- When a scissor table is shut, its four arms come to rest on stops, one under each arm. This is the stop.
- Datum: the top of the base's flat leg, on which it stands.
- Arm: 15 mm thick plate; a flat 40 mm long on its lower edge arrives level, 19.5 mm above the datum.
- Load: about 4 kN each when all four share the loaded table; up to 10 kN if only two touch.
- It meets the arm at every lowering, at low speed.
- Rain and grit.
- 240 a year.

Height is the only dimension that matters, and the arm fixes it at 19.5. The rest is a block large enough not to be crushed: 30 x 15 mm carries 10 kN at 22 MPa, far below what S235 takes.

The 15 mm width matches the arm. The 30 mm length leaves 5 mm of the arm's flat at each end for welding errors, so the arm doesn't land on a corner.

It is sawn from flat bar and needs no holes, since it is welded down and painted with the base.

The part in CadQuery (millimetres):

```python
"""Rest pad."""

import cadquery as cq

HULL_TOP = 317
FRAME_TUBE = (45, 45, 2)
FRAME_TOP = HULL_TOP + FRAME_TUBE[1]
BASE_ANGLE = (100, 70, 5)
BASE_Z = FRAME_TOP + BASE_ANGLE[2]
PAD = (30, 15)
RISE = 99
ROLLER_D = 70
LOW_Z = BASE_Z + ROLLER_D / 2
CENTRE_Z = LOW_Z + RISE / 2
ARM_HALF_H = 65

result = cq.Workplane("XY").box(
    *PAD, CENTRE_Z - ARM_HALF_H - BASE_Z, centered=(True, True, False)
)
```
